This is the fixed ring of the steering bearing on a vehicle's drive wheel. We need 600 a year, one per unit.

Measure down from the vehicle's seat. The seat is flat from 190 to 258 mm in diameter, with eight M10 screws on a 227 circle reaching 12 to 20 mm down. Forty 10 mm balls run on a 180 circle, 15 mm down, with 0.04 play. The turning inner ring is 178 outside and its flat top lies 6 mm down; a rubber strip with a 1.5 mm foot must seal against that top.

A steering pinion (module 3, 22 teeth, 20°) runs at 168 centres, its teeth 7 to 23 mm down. The ratio is 90 to 22. A 5 mm limit plate goes underneath with two M6 screws at radius 120, 10° each side of one M10. A plate turns 30 mm down.

Loads: 15 kN vertical, 870 N m tilt, 3.1 kN peak at the teeth. Indoors, dusty.

One ring carries the balls, the steering teeth and the vehicle's screws, so it is 42CrMo4, turned, with the race induction hardened and ground.

It is 24 mm high, which leaves the 5 mm limit plate 1 mm above the turning plate. The 90 teeth stand 276 mm over the tips and 18 mm wide, so they overlap the pinion by 1 mm on each side. Above them the ring steps in to 258 mm. The tooth roots are at 262.5, so the hob runs out over the step without touching it.

The race is four arcs of 5.3 mm radius, which a ball touches at 45°; one row then takes load and tilt both ways. The M10 threads go right through, about 13 mm of steel from the tooth roots. A groove 2 mm deep in the bore, level with the inner ring's top, holds the seal strip. The M6 threads are blind, 13 mm deep.

CAD program (build123d, mm):

```python
"""Outer ring. Its z is 0 on the underside and points up; the vehicle's seat is at z = 24."""

import math
from functools import cache
from build123d import *

LEAD = 0.5  # lead-in chamfer
PITCH = {3: 0.5, 4: 0.7, 5: 0.8, 6: 1, 8: 1.25, 10: 1.5}
CORE = {3: 2.5, 4: 3.3, 5: 4.2, 6: 5, 8: 6.8, 10: 8.5}
RING_H = 24
RING_STEP = 6
STEER_M = 3
RING_TEETH = 90
STEER_BACKLASH = 0.15
OUTER_BORE, OUTER_FACE, OUTER_MOUTH, OUTER_MOUTH_H = 182, 258, 190, 3.3
MOUNT_PCD, MOUNT_M, RING_BOLTS = 227, 10, 8  # the vehicle's face: 8 x M10, 12 to 20 deep
RACE_PCD = 180
BALL_D = 10
RACE_PLAY = 0.04
RACE_R = 0.53 * BALL_D  # four arcs, each touched by the ball at 45 degrees
RACE_OFFSET = RACE_R - (BALL_D + RACE_PLAY) / 2
RACE_Z = (RING_H - RING_STEP) / 2  # above the outer ring's underside
STRIP_W = 1.5
STRIP_DEEP = 2
TARGET_SCREW_R = 120
TARGET_SCREW_AT = 10
BELOW = (Align.CENTER, Align.CENTER, Align.MAX)


def polar(r, angle):
    return r * math.cos(math.radians(angle)), r * math.sin(math.radians(angle))


def bolt_circle(pcd, count, start=0):
    return [polar(pcd / 2, start + k * 360 / count) for k in range(count)]


def facing_up(z):
    return Plane.XY.offset(z)


def facing_down(z, points):
    return [Location((x, y, z), (180, 0, 0)) for x, y in points]


def half_section(*corners):
    """Section of a turned piece, from corners (diameter, z) or (diameter, z, chamfer)."""
    at, points = [Vector(c[0] / 2, c[1]) for c in corners], []
    for k, corner in enumerate(corners):
        sides = (at[k - 1], at[(k + 1) % len(at)])
        points += [at[k] + (side - at[k]).normalized() * corner[2] for side in sides] if len(corner) > 2 else [at[k]]
    with BuildSketch(Plane.XZ) as section:
        with BuildLine():
            Polyline(*points, close=True)
        make_face()
    return section.sketch


def hole(d, depth, lead=0):
    Cylinder(d / 2, depth, align=BELOW, mode=Mode.SUBTRACT)
    if lead:
        Cone(d / 2, d / 2 + lead, lead, align=BELOW, mode=Mode.SUBTRACT)


def drill_depth(m, thread):
    return thread + math.ceil(2.5 * PITCH[m])


def blind_thread(m, thread):
    hole(m, thread)
    hole(CORE[m], drill_depth(m, thread))


def tip_d(module, teeth, shift=0):
    return module * (teeth + 2 + 2 * shift)


@cache
def teeth_outline(module, teeth, backlash, shift=0, internal=False, z=0):
    """Involute teeth of 20 degrees, the first on +x. internal: the room inside a ring gear."""
    # drawn with sharp roots; the hob's tips round them at 0.38 of the module
    pitch, angle = module * teeth / 2, math.radians(20)
    base, over, under = pitch * math.cos(angle), *((1.25, 1) if internal else (1, 1.25))
    tip, root = pitch + module * (over + shift), pitch - module * (under - shift)
    thick = module * (math.pi / 2 + 2 * shift * math.tan(angle)) + (backlash if internal else -backlash)
    involute = lambda a: math.tan(a) - a
    half = lambda r: math.degrees(thick / 2 / pitch + involute(angle) - involute(math.acos(min(base / r, 1))))
    foot = max(base, root)
    radii = [foot + (tip - foot) * (k / 4) ** 1.5 for k in range(5)]
    edges = []
    for middle in (k * 360 / teeth for k in range(teeth)):
        for side in (-1, 1):
            flank = [Vector(polar(r, middle + side * half(r))) for r in radii]
            edges += [Edge.make_three_point_arc(*flank[:3]), Edge.make_three_point_arc(*flank[2:])] if teeth < 25 else [Edge.make_three_point_arc(*flank[::2])]
            if root < foot:
                edges.append(Edge.make_line(polar(root, middle + side * half(foot)), flank[0]))
        edges.append(Edge.make_three_point_arc(*(polar(tip, middle + side * half(tip)) for side in (-1, 0, 1))))
        edges.append(Edge.make_three_point_arc(*(polar(root, middle + a) for a in (half(foot), 180 / teeth, 360 / teeth - half(foot)))))
    with BuildSketch(facing_up(z)) as outline:
        make_face(edges)
    return outline.sketch


def tooth_gaps(module, teeth, backlash, shift=0, z=0):
    with BuildSketch(facing_up(z)) as gaps:
        Circle(tip_d(module, teeth, shift) / 2 + 1)
        add(teeth_outline(module, teeth, backlash, shift), mode=Mode.SUBTRACT)
    return gaps.sketch


def race_section(z):
    with BuildSketch(Plane.XZ) as race:
        for k, (u, v) in enumerate(bolt_circle(2 * RACE_OFFSET, 4, 45)):
            with Locations((RACE_PCD / 2 + u, z + v)):
                Circle(RACE_R, mode=Mode.INTERSECT if k else Mode.ADD)
    return race.sketch


TARGET_SCREWS = [polar(TARGET_SCREW_R, 180 + side * TARGET_SCREW_AT) for side in (-1, 1)]
MOUNT_HOLES = bolt_circle(MOUNT_PCD, RING_BOLTS)
TARGET_THREAD = 13

face, tip = RING_H - RING_STEP, tip_d(STEER_M, RING_TEETH)
groove = OUTER_BORE + 2 * STRIP_DEEP
with BuildPart() as ring:
    revolve(half_section((OUTER_BORE, 0, 0.3), (tip, 0, LEAD), (tip, face, LEAD), (OUTER_FACE, face), (OUTER_FACE, RING_H, 1), (OUTER_MOUTH, RING_H),
                         (OUTER_BORE, RING_H - OUTER_MOUTH_H), (OUTER_BORE, face + STRIP_W), (groove, face + STRIP_W), (groove, face), (OUTER_BORE, face)), Axis.Z)
    revolve(race_section(RACE_Z), Axis.Z, mode=Mode.SUBTRACT)
    with Locations(facing_up(RING_H)), Locations(*MOUNT_HOLES):
        hole(MOUNT_M, RING_H)
    with Locations(*facing_down(0, TARGET_SCREWS)):
        blind_thread(6, TARGET_THREAD)
    extrude(tooth_gaps(STEER_M, RING_TEETH, STEER_BACKLASH), face, mode=Mode.SUBTRACT)

result = ring.part
```
